A folding propeller has two blades, each turning on a bolt between a hub below and this cap above. The cap holds the bolts' upper ends. Datum: the shaft axis at the cap's underside.

- Blade bolts stand at x = ±37. Each has a 6 mm shoulder that ends 3.3 mm above the datum, under a head 10 mm wide and 4.5 mm high.
- The blades' eyes are 20 mm across, with washers up to the cap's underside.
- Three posts of the hub meet the underside: 9 mm ones at x = ±20, through which M4 screws run down into the motor, and an 11 mm one in the middle with a 5 mm hole.

At full speed each blade pulls outward with 2.5 kN, half of it on the cap. The propeller must stay balanced, and it works in rain and dust. 480 a year.

The two blades pull against each other, so the cap is mainly a tie bar. It is milled from 7075-T6 flat bar, 8 mm thick and 20 mm wide, with round ends that follow the blades' eyes. Four shallow scallops narrow it to 15 mm near the middle. The weakest section runs across a bolt seat, where 1,250 N over about 88 mm² is only 14 MPa.

The bolt seats need more care. The shoulder ends 3.3 mm up, so an 11 mm counterbore goes 4.7 mm deep and sinks the head just below the top. The holes are reamed to 6.1 mm, with a 0.4 mm chamfer under the head. That leaves 2.9 mm of full bore: 1,250 / (6 x 2.9) = 72 MPa of bearing pressure, which 7075 stands easily.

Two 4.5 mm holes pass the M4 screws, and a 5 mm hole continues the middle post's. The shape is the same on both sides of the shaft, for balance.

The part in FreeCAD (millimetres):

```python
"""Hub cap."""

import FreeCAD as App
import Part
from FreeCAD import Vector

CLEAR = {3: 3.4, 4: 4.5, 5: 5.5, 6: 6.6, 8: 9}
PIVOT_R = 37
HUB_W = 20
HUB_CAP_T = 8
POST_R = 20
MID_HOLE_D = 5
SCALLOP_X, SCALLOP_R, SCALLOP_DEPTH = 10.5, 7, 2.5
BOLT_L = 20
BOLT_SEAT_D = 11
BOLT_SPIGOT, BOLT_HOLE, BOLT_LEAD = 2, 6.1, 0.4  # the shoulder enters the hub, and keeps the blade's pull off the thread's neck
WASHER_T, WAVE_GAP = 1.6, 0.7
EYE_T = 10.8
HUB_GAP = EYE_T + 2 * WASHER_T + WAVE_GAP


def hub_section(scalloped=False):
    r = HUB_W / 2
    a, b = Vector(-PIVOT_R, -r, 0), Vector(PIVOT_R, -r, 0)
    c, d = Vector(PIVOT_R, r, 0), Vector(-PIVOT_R, r, 0)
    section = Part.Face(Part.Wire([
        Part.LineSegment(a, b).toShape(),
        Part.Arc(b, Vector(PIVOT_R + r, 0, 0), c).toShape(),
        Part.LineSegment(c, d).toShape(),
        Part.Arc(d, Vector(-PIVOT_R - r, 0, 0), a).toShape(),
    ]))
    if scalloped:
        y = r + SCALLOP_R - SCALLOP_DEPTH
        for sx in (-1, 1):
            for sy in (-1, 1):
                circle = Part.makeCircle(SCALLOP_R, Vector(sx * SCALLOP_X, sy * y, 0))
                section = section.cut(Part.Face(Part.Wire(circle)))
    return section.Faces[0]


BOLT_SEAT_DEPTH = BOLT_SPIGOT + HUB_GAP + HUB_CAP_T - BOLT_L

cap = hub_section(scalloped=True).extrude(Vector(0, 0, HUB_CAP_T))
cap = cap.cut(Part.makeCylinder(MID_HOLE_D / 2, HUB_CAP_T))
for x in (-POST_R, POST_R):
    cap = cap.cut(Part.makeCylinder(CLEAR[4] / 2, HUB_CAP_T, Vector(x, 0, 0)))

seat_z = HUB_CAP_T - BOLT_SEAT_DEPTH
for x in (-PIVOT_R, PIVOT_R):
    cap = cap.cut(Part.makeCylinder(BOLT_SEAT_D / 2, BOLT_SEAT_DEPTH, Vector(x, 0, seat_z)))
    cap = cap.cut(Part.makeCylinder(BOLT_HOLE / 2, HUB_CAP_T, Vector(x, 0, 0)))
    cap = cap.cut(Part.makeCone(BOLT_HOLE / 2, BOLT_HOLE / 2 + BOLT_LEAD, BOLT_LEAD, Vector(x, 0, seat_z - BOLT_LEAD)))

result = cap.removeSplitter()
Part.show(result)
```
